A battery controller stands in a tray inside a humid incubator at 37 °C. This is its lower half, which holds the cells and must keep damp out. All positions are from the middle of its underside.

- Cover: 58 x 64 mm with 5.5 mm corners, on a 1.5 mm gasket. Its four M3 screws are at (±23, ±26) and reach down to z = 21.5. Round each is a 5.4 mm spigot that must land at z = 26. The box's rim is at z = 27.
- Tray: 1.7 mm floor with two 2.9 mm holes at (-21.5, -15) and (21.5, 15), reached from below.
- Cell holder: 31.6 x 58 mm, with two screw holes at (0, ±15). With cells it stands 15.5 mm high, and the circuit board above starts at z = 25.4.
- Motor leads: a grommet for an 8 mm hole in a 2 mm wall, on the +x side at y = -12, z = 8.5.

There is room for 60 x 65 mm. The cover will be opened often to change cells. 200 a year.

Damp decides the shape: no screw hole may pass into the inside. The tray's screws enter blind bosses from below, with 1.2 mm of roof left over them. The cell holder stands on bosses that reach up to z = 7.2 mm, and their pilot holes stop 1.2 mm above the underside. Cells then top out at 22.7 mm, under the board.

The corners are filled round the cover screws and carry brass inserts, since threads cut in plastic would wear with each change of cells. A 5.7 mm recess, 1 mm deep, takes each spigot and stops it at z = 26. The corner posts are cored from below to keep the plastic from getting thick.

I mould the box in ABS with 2 mm walls and 1° of draft, parted at the rim. A rib at each holder screw supports the holder across its width. The grommet's hole lies across the mould's opening direction, so it is drilled afterwards in a jig, which saves a slide at 200 a year.

The model, in FreeCAD:

```python
"""Controller box."""

import math
import FreeCAD as App
import Part
from FreeCAD import Vector

DRAFT, RIB_DRAFT, RIB, ROOT_R = 1, 0.5, 1.2, 0.6
BOX_W = 58
BOX_D = 64
BOX_WALL = 2
BOX_R = 5.5
BASE_H = 27
POST_PITCH, POST_R, POST_CORE, POST_CORE_H = (46, 52), 5, 6, 18
SPIGOT_SEAT = 5.7
SPIGOT_DEPTH = 1
INSERT_D = 4
INSERT_HOLE_L = 6.5
COVER_EDGE_R = 0.8
BOSS_D, BOSS_PILOT, BOSS_FLOOR = 4.8, 1.75, 1.2  # for 2.2 thread-forming screws
BOX_BOSSES, BOX_BOSS_H = [(-21.5, -15), (21.5, 15)], 6
HOLDER_W = 31.6
HOLDER_WALL = 1.2
HOLDER_Z = 7.2
HOLDER_SCREW_Y = 15
GROMMET_Y = -12
GROMMET_Z = 8.5
GROMMET_HOLE = 8


def drafted(outline, wide, narrow, angle=DRAFT):
    """The outline drawn from the height where it has its size to the other height, narrowing by the draft."""
    inset = abs(narrow - wide) * math.tan(math.radians(angle))
    return Part.makeLoft([outline(0, wide), outline(inset, narrow)], True, True)


def hollow(outline, mouth, floor):
    """The room inside a moulding: drafted from its mouth, and rounded where it meets the floor."""
    room = drafted(outline, mouth, floor)
    return room.makeFillet(ROOT_R, [e for e in room.Edges if abs(e.CenterOfMass.z - floor) < 0.01])


def rounded(width, depth, radius, z):
    x, y = width / 2 - radius, depth / 2 - radius
    arcs = []
    for cx, cy, start in [(x, y, 0), (-x, y, 90), (-x, -y, 180), (x, -y, 270)]:
        angles = [math.radians(start + a) for a in (0, 45, 90)]
        arcs.append(Part.Arc(*[Vector(cx + radius * math.cos(a), cy + radius * math.sin(a), z) for a in angles]))
    edges = []
    for i, arc in enumerate(arcs):
        edges.append(arc.toShape())
        edges.append(Part.LineSegment(arc.EndPoint, arcs[(i + 1) % 4].StartPoint).toShape())
    return Part.Wire(edges)


POSTS = [(i * POST_PITCH[0] / 2, j * POST_PITCH[1] / 2) for i in (-1, 1) for j in (-1, 1)]


def box_outline(inset, z):
    return rounded(BOX_W - 2 * inset, BOX_D - 2 * inset, BOX_R - inset, z)


def box_opening(inset, z):
    """The inside of the walls, stepping around the four corner posts."""
    x, y = BOX_W / 2 - BOX_WALL - inset, BOX_D / 2 - BOX_WALL - inset
    px, py = POST_PITCH[0] / 2, POST_PITCH[1] / 2
    r = POST_R + inset
    k = r * math.sqrt(0.5)
    quarter = [(x, py - r), (px, py - r), (px - k, py - k), (px - r, py), (px - r, y)]
    corners = []
    for i, j in [(1, 1), (-1, 1), (-1, -1), (1, -1)]:
        points = [Vector(i * u, j * v, z) for u, v in quarter]
        corners.append(points if i * j > 0 else points[::-1])
    edges = []
    for n, (a, b, c, d, e) in enumerate(corners):
        edges.append(Part.LineSegment(a, b).toShape())
        edges.append(Part.Arc(b, c, d).toShape())
        edges.append(Part.LineSegment(d, e).toShape())
        edges.append(Part.LineSegment(e, corners[(n + 1) % 4][0]).toShape())
    return Part.Wire(edges)


def rib_outline(inset, z):
    x, y = HOLDER_W / 2 - HOLDER_WALL - inset, RIB / 2 - inset
    return Part.makePolygon([Vector(-x, -y, z), Vector(x, -y, z), Vector(x, y, z), Vector(-x, y, z), Vector(-x, -y, z)])


def pins(places, diameter, root, tip, angle=DRAFT):
    """Round bosses with draft, or the core pins that form holes."""
    length = abs(tip - root)
    tip_r = diameter / 2 - length * math.tan(math.radians(angle))
    return [Part.makeCone(diameter / 2, tip_r, length, Vector(x, y, root), Vector(0, 0, tip - root)) for x, y in places]


def holes(places, diameter, bottom, depth):
    return [Part.makeCylinder(diameter / 2, depth, Vector(x, y, bottom)) for x, y in places]


def box_outside():
    outside = drafted(box_outline, BASE_H, 0)
    outside = outside.makeFillet(COVER_EDGE_R, [e for e in outside.Edges if abs(e.CenterOfMass.z) < 0.01])
    return outside.cut(pins(POSTS, POST_CORE, 0, POST_CORE_H))  # the posts are cored from below


drilled = True

holder_screws = [(0, -HOLDER_SCREW_Y), (0, HOLDER_SCREW_Y)]
box = box_outside()
box = box.cut(hollow(box_opening, BASE_H, BOX_WALL))
box = box.fuse(pins(BOX_BOSSES, BOSS_D, BOX_WALL, BOX_BOSS_H + BOSS_FLOOR)).removeSplitter()
box = box.cut(holes(BOX_BOSSES, BOSS_PILOT, 0, BOX_BOSS_H))  # pilots for the screws from the tray
rib = drafted(rib_outline, BOX_WALL, HOLDER_Z)
ribs = [rib.translated(Vector(x, y, 0)) for x, y in holder_screws]  # carry the cell holder
box = box.fuse(pins(holder_screws, BOSS_D, BOX_WALL, HOLDER_Z) + ribs).removeSplitter()
box = box.cut(holes(holder_screws, BOSS_PILOT, BOSS_FLOOR, HOLDER_Z - BOSS_FLOOR))
box = box.cut(pins(POSTS, INSERT_D, BASE_H - SPIGOT_DEPTH, BASE_H - SPIGOT_DEPTH - INSERT_HOLE_L, RIB_DRAFT))  # for M3 heat-set inserts
box = box.cut(holes(POSTS, SPIGOT_SEAT, BASE_H - SPIGOT_DEPTH, SPIGOT_DEPTH))
if drilled:
    box = box.cut(Part.makeCylinder(GROMMET_HOLE / 2, 2 * BOX_WALL, Vector(BOX_W / 2, GROMMET_Y, GROMMET_Z), Vector(-1, 0, 0)))

result = box.removeSplitter()
Part.show(result)
```
